A resin bushing carries a high-voltage cable connection through a tank wall. This part presses the bushing onto its gasket, stops it from turning and anchors the wire bail that holds the cable's elbow on.

Datum: the bushing's axis, y upward.

- Bushing: 88 mm flange whose front face takes the pressure. In front of it is a 60 mm neck with two upright flats 52 mm apart. Everything further out is at most 48.5 mm across.
- Studs: three of 9.5 mm on a 111 mm circle, one at the top. Each pulls about 1.5 kN to squeeze the gasket.
- Bail: 4 mm spring wire that hooks behind the part at x = ±50 mm.
- Room: 80 mm round the axis.
- Inside a ventilated outdoor cabinet.
- 1,800 a year.

One flat plate can do all three jobs, because they differ only in the holes. The centre hole is 60.4 mm round with flats 52.4 mm apart. It slips over the outer end of the bushing and then keys on the neck's flats, so a twist on the elbow can't turn the bushing.

The plate is 4 mm mild steel. Each stud pulls 11.5 mm outside the flange's edge. The flange can only push, so this bending runs on across the plate to its weakest line, through the neck hole and both bail slots. The metal left there is 120 − 52.4 − 2 × 9 = 49.6 mm wide, and the stress is about 1,500 × 11.5 / (49.6 × 4² / 6) = 130 MPa, against a yield point of 235 MPa.

The outline is a 135 mm circle trimmed to 120 mm across. Two slots of 9 × 5 mm take the bail's hooks, with 5.5 mm of metal outside them. The stud holes are 11 mm, for easy fitting.

Laser cutting makes every edge in one pass, and zinc plating protects the thin plate without paint on its clamping faces.

The part in CadQuery (millimetres):

```python
"""Bushing clamp."""

import math

import cadquery as cq

CLEAR = {4: 4.5, 5: 5.5, 6: 6.6, 8: 9, 10: 11, 12: 13.5, 16: 17.5}
WELL_CIRCLE = 111
WELL_STUDS = [
    (
        WELL_CIRCLE / 2 * math.cos(math.radians(90 + 120 * k)),
        WELL_CIRCLE / 2 * math.sin(math.radians(90 + 120 * k)),
    )
    for k in range(3)
]
HV_NECK_D = 60
HV_NECK_FLATS = 52
CLAMP_D = 135
CLAMP_FLATS = 120
CLAMP_T = 4
BAIL_X = 50
BAIL_SLOT = (9, 5)


def make_bushing_clamp():
    neck = (
        cq.Workplane("XY")
        .circle(HV_NECK_D / 2 + 0.2)
        .extrude(CLAMP_T)
        .intersect(cq.Workplane("XY").rect(HV_NECK_FLATS + 0.4, CLAMP_D).extrude(CLAMP_T))
    )
    bail_slots = (
        cq.Workplane("XY")
        .rarray(2 * BAIL_X, 1, 2, 1)  # the elbow's bail hooks into these
        .rect(*BAIL_SLOT)
        .extrude(CLAMP_T)
    )
    studs = cq.Workplane("XY").pushPoints(WELL_STUDS).circle(CLEAR[10] / 2).extrude(CLAMP_T)
    return (
        cq.Workplane("XY")
        .circle(CLAMP_D / 2)
        .extrude(CLAMP_T)
        .intersect(cq.Workplane("XY").rect(CLAMP_FLATS, CLAMP_D).extrude(CLAMP_T))
        .cut(neck)
        .cut(bail_slots)
        .cut(studs)
    )


result = make_bushing_clamp()
```
